The lower face of a stage robot's head is a mirrored visor. The head is an ellipsoid centred at y = 26, z = 720, with half axes of 263 mm (x), 307 mm (y) and 280 mm (z). Datum: the floor under the robot's middle, front toward −y.

A cheek stands on each side; the seam curves in one arc from x = 157 at z = 640 through x = 160 at z = 780 to x = 178 at z = 885. Below is a ring, whose top face follows z = 780 + 0.43 y. Behind, 3.1 mm under the head's surface, lies a nylon panel with pilot holes for 2.9 mm screws at x = ±146, z = 780. Its lower edge is near z = 767 in the middle. The screws have 14 mm washers. Displays look out above the visor, so it must end near z = 787 in the middle.

It must reflect like a mirror, without ripples, and carries no load. Stage light, indoors; two pieces a year.

A clean reflection needs a smooth, closed surface. A printed part would need long polishing first, so the visor is vacuum-formed from ABS, which also takes chrome plating well.

It is 2.6 mm thick. Its outer face lies 0.4 mm under the head's surface and its inner face 3 mm under it, just clear of the panel behind. The sides follow the cheeks' seam, and the lower edge follows the ring, so the blank is routed to these lines after forming.

The upper edge is a plane cut through z = 787 in the middle, leaning 6°. It passes about 12 mm above the screws, so the 14 mm washers lie fully on the visor. Two 3.4 mm holes give the screws some play. They hold the upper corners; the rest is bonded, to the panel along the top and to the ring along the lower edge. Plating comes last, so that it also covers the routed edges at the sides and the top. Glue grips bright chrome poorly, so the lower edge and a 20 mm strip along the top of the back are masked from the plating.

CAD program (CadQuery, mm):

```python
"""Mirror."""

import math
import cadquery as cq

WALL = 3
PANE = 2.6  # thickness of the formed visor
BOND = 0.1  # glue line behind a skin
FAR = 600  # length of cutting bodies
SEAM_Y = 26
HEAD_AT, HEAD_R = (0, SEAM_Y, 720), (263, 307, 280)
COLLAR_Z, COLLAR_TILT = 777, 23.3  # height of the ring's underside at y = 0, and its slope
RING_T = 3
VISOR_SIDE = [(157, 640), (160, 780), (178, 885)]  # x, z
MIRROR_TOP, MIRROR_TILT = (0, -272, 787), 6
MIRROR_SCREW_AT = (146, 780)
CLEAR = {3: 3.4, 4: 4.5, 5: 5.5, 6: 6.6, 8: 9}  # clearance holes
SIDES = (-1, 1)


def facing(origin, pitch):
    """The plane at origin that looks ahead, raised by pitch, its x level."""
    p = math.radians(pitch)
    return cq.Plane(origin, (1, 0, 0), (0, -math.cos(p), math.sin(p)))


def on_head(x, z, depth):
    """The plane that lies on the front of the head, this far under its surface."""
    a, b, c = (r - depth for r in HEAD_R)
    up = z - HEAD_AT[2]
    ahead = -b * math.sqrt(1 - (x / a) ** 2 - (up / c) ** 2)
    return cq.Plane((x, HEAD_AT[1] + ahead, z), normal=(x / a**2, ahead / b**2, up / c**2))


COLLAR = facing((0, 0, COLLAR_Z), 90 - COLLAR_TILT)
MIRROR = facing(MIRROR_TOP, 90 - MIRROR_TILT)
MIRROR_SEATS = [on_head(s * MIRROR_SCREW_AT[0], MIRROR_SCREW_AT[1], WALL - PANE) for s in SIDES]


def head(wall=0):
    ball = cq.Workplane(cq.Plane((0, 0, 0), (0, 0, -1), (1, 0, 0))).sphere(100)
    a, b, c = ((r - wall) / 100 for r in HEAD_R)
    x, y, z = HEAD_AT
    stretch = cq.Matrix([[a, 0, 0, x], [0, b, 0, y], [0, 0, c, z]])
    return cq.Workplane(obj=ball.val().transformGeometry(stretch))


def visor_zone():
    """The visor between the cheeks, seen from the front."""
    low, middle, high = VISOR_SIDE
    return (
        cq.Workplane("XZ")
        .moveTo(-low[0], low[1])
        .lineTo(*low)
        .threePointArc(middle, high)
        .lineTo(-high[0], high[1])
        .threePointArc((-middle[0], middle[1]), (-low[0], low[1]))
        .close()
        .extrude(FAR)
    )


above_ring = cq.Workplane(COLLAR).workplane(offset=RING_T + BOND).rect(2 * FAR, 2 * FAR).extrude(FAR)
below_top = cq.Workplane(MIRROR).rect(2 * FAR, 2 * FAR).extrude(-FAR)

visor = (
    visor_zone()
    .intersect(above_ring)
    .intersect(below_top)
    .intersect(head(WALL - PANE))
    .cut(head(WALL))
)
for seat in MIRROR_SEATS:
    visor = visor.cut(
        cq.Workplane(seat).workplane(offset=-2 * WALL).circle(CLEAR[3] / 2).extrude(3 * WALL)
    )

result = visor
```
